- Seals the rim of a butterfly valve's disc against the valve body, at the inlet of a vacuum pump.
- All heights are along the gas bore, from the stem's axis toward the seat, with the valve shut.
- Disc, stainless: a shoulder 12 mm across from 2.4 to 4.8 mm height, above a flat ledge 14.8 mm across at 2.4 mm.
- Body, stainless: bore 17.2 mm up to 0.4 mm height, then a cone that narrows to 13 mm at 4.9 mm.
- The disc swings through 90° about the stem's axis. The seal must clear the 17.2 mm bore when the valve is open. The lever may need at most 40 N.
- 1 bar from either side when shut; it must not come off the disc.
- Vacuum, water and solvent vapours, traces of mineral oil.
- 3,000 valves a year, one seal in each.

A loose O-ring could be pulled off the disc as it swings, so the ring is vulcanised onto the primed metal. It bonds to both the shoulder and the ledge. The rubber is FFKM. Plain FKM would stand the oil traces and the vapours of hydrocarbon solvents, but not those of ketones and esters: acetone or ethyl acetate swells it, which can jam the disc or tear the bond. EPDM stands these two, but swells in oil. FFKM stands them all and has low gas release under vacuum. It costs many times as much as FKM, but a ring takes only about 0.2 g. It is also harder to bond, so it needs a primer made for it, and the bond is to be tested by swinging the disc after a soak in acetone vapour. The pump has seals of FKM, NBR and fluorosilicone elsewhere in the gas's way, so its instructions must bar ketones and esters until those seals are changed too.

The section is 1.4 mm wide and 1.85 mm high, with its outer upper corner rounded to 0.75 mm. That corner does the sealing. In the plane across the stem's middle, it reaches 8.26 mm from the stem's axis, while the cone's nearest point lies at 7.96 mm. The squeeze is thus 0.3 mm of the 1.5 mm of rubber behind it, about a fifth.

The 17.2 mm bore has a radius of 8.6 mm, so the ring clears it by 0.34 mm when open. Near the stem, though, the ring touches the cone even then and rubs over the whole swing, so the 40 N is to be tested.

The mould parts at the disc's rim, so flash stays off the band that meets the cone. The ring ends 0.55 mm below the top of the shoulder.

The model, in FreeCAD:

```python
"""Disc seal."""

import FreeCAD as App
import Part
from FreeCAD import Vector

BLADE_T = 3
DISC = [(0, 7.5), (2, 7.5), (6, 4.8), (6, 2.4), (7.4, 2.4), (7.4, BLADE_T / 2), (0, BLADE_T / 2)]
DISC_SEAL = [*DISC[3:5], (7.4, 4.25, 0.75), (6, 4.25)]

r_in, bottom = DISC_SEAL[0]
r_out, top, corner = DISC_SEAL[2]

solid = Part.makeCylinder(r_out, top - bottom, Vector(0, 0, bottom))
rim = [e for e in solid.Edges if e.CenterOfMass.z > top - 0.01]
solid = solid.makeFillet(corner, rim)
bore = Part.makeCylinder(r_in, top - bottom + 2, Vector(0, 0, bottom - 1))

result = solid.cut(bore)
Part.show(result)
```
